Upper leg of a display drone's folding gear, posed by hand.

Datum: hip axis; X toward the knee, Y forward.

- Hip: a 9 mm fork with 8.7 mm pivot bosses and cheeks of 16.5 mm radius. It opens 77.5° from standing, where the cheeks' flat underside lies 16.5 mm from the axis, tilted 12.5°. Fully open, it stops on the housing's end face, which then lies at X 2 and reaches up to Y 24.
- Knee at X 148: a similar fork on the shin, head radius 12.5 mm. It folds 175° from a stop on the shin's flat end, 12.5 mm from the axis and tilted 5.4°.
- Both forks squeeze cork rings, 2 mm thick, 1.6 mm when tightened: 30 x 24 mm at the hip, 22 x 13 mm at the knee. They hold 1.9 and 1.3 N m.
- The folded shin's edge lies at Y -14 from X 66 to 118.
- A forked link, 9 mm inside, pivots on a 4.4 mm sleeve at X 36, Y -24.
- Load: up to 33 N standing; 20 N sideways, 241 mm from the hip.
- Twenty a year.

Both joints want a thin tongue and the leg wants a full body, so this is one PLA piece: 8.2 mm tongues at hip and knee and a 23 mm wide body between them. Printed on its side, its layers lie in the tongues' plane, and a sideways push does not peel them apart. Across the hip tongue's cork grooves, that push gives 20 N x 229 mm / 234 mm³ = 20 MPa in solid plastic.

The body's ends are the stops. One shoulder bears under the hip's cheeks and another on the shin's end, so the weight goes through broad faces.

Each cork ring is glued into a groove 1.2 mm deep. Tightened, it stands 0.4 mm proud and keeps the plastic faces apart. The three pivots are reamed in one jig: 9 mm at hip and knee, 4.5 mm in the lug for the link. Inside, closed cells 10 mm wide save material; the printer bridges that gap without support. Their outer skin is 1.4 mm, but only 1.1 mm at the hollow in the back edge, near X 57.

The part in CadQuery (millimetres):

```python
"""Thigh. Hip at the origin, X toward the knee, Y toward the front edge."""

import math
import cadquery as cq


def sin(degrees):
    return math.sin(math.radians(degrees))


def cos(degrees):
    return math.cos(math.radians(degrees))


def polar(radius, degrees, about=(0, 0)):
    return (about[0] + radius * cos(degrees), about[1] + radius * sin(degrees))


def bearing(a, b):
    return math.degrees(math.atan2(b[1] - a[1], b[0] - a[0]))


LEAD_IN = 0.4
PLAY = 0.3
SKIN = 1.4
CELL = 10
FORK, TONGUE = 9, 8.2
PIVOT_BORE = 9
KNEE_CORK, HIP_CORK = (22, 13), (30, 24)  # outside, bore
CORK_FITTED = 1.6
CORK_SEAT = FORK / 2 - CORK_FITTED
HIP_Y = 96
THIGH, SPREAD = 148, 12.5
SHIN_REACH, SHIN_SET = 82, 24  # the ankle from the knee, along and across the shin
LEG_WIDTH = 23
HIP_R, KNEE_R, ANKLE_R = 16.5, 12.5, 10
JOINT_GAP = 0.5
THIGH_FRONT = [(2, 21.5), (70, 19), (134, 12.8)]
THIGH_BACK = [(62, -12.5), (58, -13.6), (54, -17.5)]
THIGH_CHAMFER = 2
THIGH_RIBS, RIB_T = 9, 1
THIGH_ROOM = [(20, -16), (52, -16), (60, -11), (115, -11), (129, 2), (129, 10.8), (75, 16), (20, 18.5)]
THIGH_LUG, THIGH_LUG_R, THIGH_LUG_FOOT = (36, -24), 6, 15
SHIN_HEEL = [(-KNEE_R, -17), (-4.5, -29), (12, -SHIN_SET - ANKLE_R)]
SHIN_CROOK = (30, ANKLE_R - SHIN_SET)
LINK_EYE = 4.5
ANKLE_Y = HIP_Y + THIGH - SHIN_REACH
SHIN = math.hypot(SHIN_REACH, SHIN_SET)
SHIN_CRANK = math.degrees(math.atan2(SHIN_SET, SHIN_REACH))
HIP = (HIP_Y, 0)
KNEE = polar(THIGH, SPREAD - 90, HIP)
ANKLE = (ANKLE_Y, KNEE[1] - math.sqrt(SHIN**2 - (ANKLE_Y - KNEE[0]) ** 2))
SHIN_ANGLE = bearing(KNEE, ANKLE) - SHIN_CRANK


def eye(at, d, width):
    """A bore through a tongue or link, with a lead-in at both ends."""
    r, end = d / 2, width / 2
    return (
        cq.Workplane("XZ")
        .polyline([
            (0, -end),
            (r + LEAD_IN, -end),
            (r, LEAD_IN - end),
            (r, end - LEAD_IN),
            (r + LEAD_IN, end),
            (0, end),
        ])
        .close()
        .revolve(360, (0, 0, 0), (0, 1, 0))
        .translate((*at, 0))
    )


def shin_outline(plane):
    """The shin's side, knee at the origin, X down the shin, Y toward the thigh when folded."""
    ankle = (SHIN_REACH, -SHIN_SET)
    touch = polar(KNEE_R, bearing((0, 0), SHIN_CROOK) + math.degrees(math.acos(KNEE_R / math.hypot(*SHIN_CROOK))))
    return (
        plane.moveTo(*touch)
        .threePointArc((0, KNEE_R), (-KNEE_R, 0))
        .lineTo(*SHIN_HEEL[0])
        .spline(SHIN_HEEL[1:], tangents=[(0.45, -0.9), (1, 0)], scale=False, includeCurrent=True)
        .lineTo(*polar(ANKLE_R, -90, ankle))
        .threePointArc(polar(ANKLE_R, 0, ankle), polar(ANKLE_R, 90, ankle))
        .lineTo(*SHIN_CROOK)
        .close()
    )


def friction_seats(at, cork):
    """The bore of a hip or knee, and a groove on each side for a cork ring."""
    groove = sleeve(cork[0] + PLAY, cork[1] - PLAY, CORK_FITTED)
    seats = eye(at, PIVOT_BORE, TONGUE)
    for z in (CORK_SEAT, -FORK / 2):
        seats = seats.union(groove.translate((*at, z)))
    return seats


def sleeve(outside, inside, length):
    return cq.Workplane("XY").circle(outside / 2).circle(inside / 2).extrude(length)


# at hip and knee, and the lug for the link
x, back = THIGH_LUG[0], THIGH_BACK[2][1] + 1.5
tongue_outline = (
    cq.Sketch()
    .circle(HIP_R)
    .push([(15, 0)])
    .rect(30, 2 * HIP_R)
    .reset()
    .push([(THIGH, 0)])
    .circle(KNEE_R)
    .reset()
    .push([(THIGH - 20, 0)])
    .rect(40, 2 * (KNEE_R - JOINT_GAP))
    .reset()
    .push([THIGH_LUG])
    .circle(THIGH_LUG_R)
    .reset()
    .polygon([
        (x - THIGH_LUG_FOOT, back),
        polar(THIGH_LUG_R, 225, THIGH_LUG),
        polar(THIGH_LUG_R, -45, THIGH_LUG),
        (x + THIGH_LUG_FOOT, back),
        (x - THIGH_LUG_FOOT, back),
    ])
    .clean()
)
tongues = (
    cq.Workplane("XY", origin=(0, 0, -TONGUE / 2))
    .placeSketch(tongue_outline)
    .extrude(TONGUE)
    .faces("|Z")
    .edges()
    .chamfer(LEAD_IN)
)

thigh = (
    cq.Workplane("XY", origin=(0, 0, -LEG_WIDTH / 2))
    .moveTo(*THIGH_FRONT[0])
    .threePointArc(*THIGH_FRONT[1:])
    .lineTo(THIGH - 8, 12.3)
    .lineTo(THIGH - 8, -KNEE_R)
    .lineTo(*THIGH_BACK[0])
    .threePointArc(*THIGH_BACK[1:])
    .lineTo(THIGH_FRONT[0][0], THIGH_BACK[2][1])
    .close()
    .extrude(LEG_WIDTH)
    .edges("%CIRCLE")
    .filter(lambda e: e.Length() > 100)
    .chamfer(THIGH_CHAMFER)
)

# shoulders: one bears under the hip's cheeks, one on the shin's head; the folded shin lies in the third
joints = (
    cq.Workplane("XY", origin=(0, 0, -LEG_WIDTH))
    .circle(HIP_R + JOINT_GAP)
    .extrude(2 * LEG_WIDTH)
    .moveTo(THIGH, 0)
    .circle(KNEE_R + JOINT_GAP)
    .extrude(2 * LEG_WIDTH)
)
hip_shoulder = (
    cq.Workplane("XY")
    .box(40, 40, 2 * LEG_WIDTH)
    .translate((HIP_R - 20, -20, 0))
    .rotate((0, 0, 0), (0, 0, 1), -SPREAD)
)
knee_shoulder = (
    cq.Workplane("XY")
    .box(20, 60, 2 * LEG_WIDTH)
    .translate((10 - KNEE_R, 0, 0))
    .rotate((0, 0, 0), (0, 0, 1), SHIN_ANGLE - SPREAD + 90)
    .translate((THIGH, 0, 0))
)
folded_shin = (
    shin_outline(cq.Workplane("XY", origin=(0, 0, -LEG_WIDTH)))
    .extrude(2 * LEG_WIDTH)
    .mirror("YZ")
    .translate((THIGH, 0, 0))
)
thigh = thigh.cut(joints).cut(hip_shoulder).cut(knee_shoulder).cut(folded_shin).union(tongues)

# closed cells
room_width = LEG_WIDTH - 2 * SKIN
first_rib = THIGH_ROOM[0][0] + CELL + RIB_T / 2
cells = (
    cq.Workplane("XY", origin=(0, 0, -room_width / 2))
    .polyline(THIGH_ROOM)
    .close()
    .extrude(room_width)
    .pushPoints([(first_rib + i * (CELL + RIB_T), 0) for i in range(THIGH_RIBS)])
    .rect(RIB_T, 50)
    .extrude(room_width, combine="cut")
)
thigh = (
    thigh.cut(cells)
    .cut(friction_seats((0, 0), HIP_CORK))
    .cut(friction_seats((THIGH, 0), KNEE_CORK))
    .cut(eye(THIGH_LUG, LINK_EYE, TONGUE))
)

result = thigh
```
